A gearmotor in the hull of a pool robot turns a paddle roller in a basket that the owner lifts out. You design the small gear on the motor's shaft; the basket's gear drops into it from above.

Datum: the end of the shaft, outboard positive. The shaft is stainless, 4 mm thick, with a flat 1.5 from its axis over the first 9.5 mm; there it turns round again and forms a shoulder. The mating gear is acetal, module 1.5, 30 teeth, 20 degrees, from -0.5 to +6.5, with centres 36 mm apart. It must turn at 102 rpm when the motor does 170. The basket's wall is at -2.5 and the motor housing at +13.3.

The drive is rated at 0.14 N m at the roller, and gives 0.5 N m there when it stalls. The gear runs under water with chlorine or salt, with no grease. The basket also holds a chlorine tablet, 76 mm across, that dissolves as the robot swims. 20,000 a year.

The ratio 170 / 102 and 36 mm centres give 18 teeth of module 1.5. Acetal runs in water without grease and moulds to gear accuracy. Chlorine is its weakness: at a pool's few parts per million it attacks the surface slowly, but strong chlorine makes it crack, and the tablet can make the water round the gear strong while the robot lies still. Take a copolymer grade, and before it is fixed soak sample gears, pressed on their shafts, in still water with such a tablet.

At stall the teeth carry 0.5 / 0.0225 = 22 N. Over the 6.5 mm of shared face that is 22 / (6.5 x 1.5 x 0.31) = 7 MPa. The toothed rim is 7.8 mm wide and covers the mating gear's outboard edge.

The bore has a flat that carries the torque. The hub runs to 9.5 mm, where the shaft's shoulder stops it. The inboard face is hollowed, which keeps the walls even and lets a push-on clip sit inside the gear, clear of the basket.

The flat is the weak spot. Over 7.5 mm of length it sees about 19 MPa at the rated torque, but nearly 70 MPa at stall, close to what acetal stands. The motor must be cut off soon after a jam.

The part in CadQuery (millimetres):

```python
"""Pinion."""

import math
import cadquery as cq

WALL = 2.5
DRAFT = 1.0
SHAFT_D = 4
SHAFT_FLAT = 1.5
MODULE = 1.5
PINION_TEETH = 18
GEAR_FACE = 7
PINION_HUB = 9.5
PINION_AHEAD = 25  # degrees ahead of straight below the roller's axis; more than the pressure angle, so the driving teeth draw the basket down


def steps(a, b, n):
    return [a + (b - a) * k / n for k in range(n + 1)]


def lean(length, draft=DRAFT):
    return length * math.tan(math.radians(draft))


def lathe(points):
    """A solid of revolution from its half section (radius, place along the axis)."""
    return cq.Workplane("XZ").polyline(points).close().revolve(360, (0, 0, 0), (0, 1, 0))


def d_shaft(z, d, flat, length):
    """Round with one flat, flat from its axis, which looks along x."""
    half = math.sqrt((d / 2) ** 2 - flat**2)
    return (
        cq.Workplane("XY", origin=(0, 0, z))
        .moveTo(flat, half)
        .threePointArc((-d / 2, 0), (flat, -half))
        .close()
        .extrude(length)
    )


def teeth(count, first, backlash=0.2):
    """The outline of a 20 degree involute spur gear, with a tooth at that angle."""
    pitch = MODULE * count / 2
    base, root = pitch * math.cos(math.radians(20)), pitch - 1.25 * MODULE

    def involute(r):
        a = math.acos(min(base / r, 1))
        return math.tan(a) - a

    def half(r):
        return (math.pi * MODULE / 2 - backlash) / (2 * pitch) + involute(pitch) - involute(r)

    def at(r, a):
        return (r * math.cos(a), r * math.sin(a))

    outline = cq.Workplane("XY")
    for k in range(count):
        mid = math.radians(first + 360 * k / count)
        up, down = ([at(r, mid + s * half(r)) for r in steps(root, pitch + MODULE, 4)] for s in (-1, 1))
        outline = outline.lineTo(*up[0]) if k else outline.moveTo(*up[0])
        outline = (
            outline.spline(up[1:], includeCurrent=True)
            .lineTo(*down[-1])
            .spline(down[-2::-1], includeCurrent=True)
        )
    return outline.close()


web = GEAR_FACE + 0.8 - WALL
recess = lathe([(0, 0), (9.6, 0), (9.4, web), (4.4, web), (4.2, 2), (0, 2)])  # the retainer lies in this recess
hub = lathe([
    (0, GEAR_FACE),
    (8.6 / 2 + lean(PINION_HUB - GEAR_FACE), GEAR_FACE),
    (8.6 / 2, PINION_HUB),
    (0, PINION_HUB),
])

result = (
    teeth(PINION_TEETH, -PINION_AHEAD)
    .extrude(GEAR_FACE + 0.8)
    .cut(recess)
    .union(hub)
    .cut(d_shaft(-1, SHAFT_D - 0.04, SHAFT_FLAT - 0.02, PINION_HUB + 2))
)
```
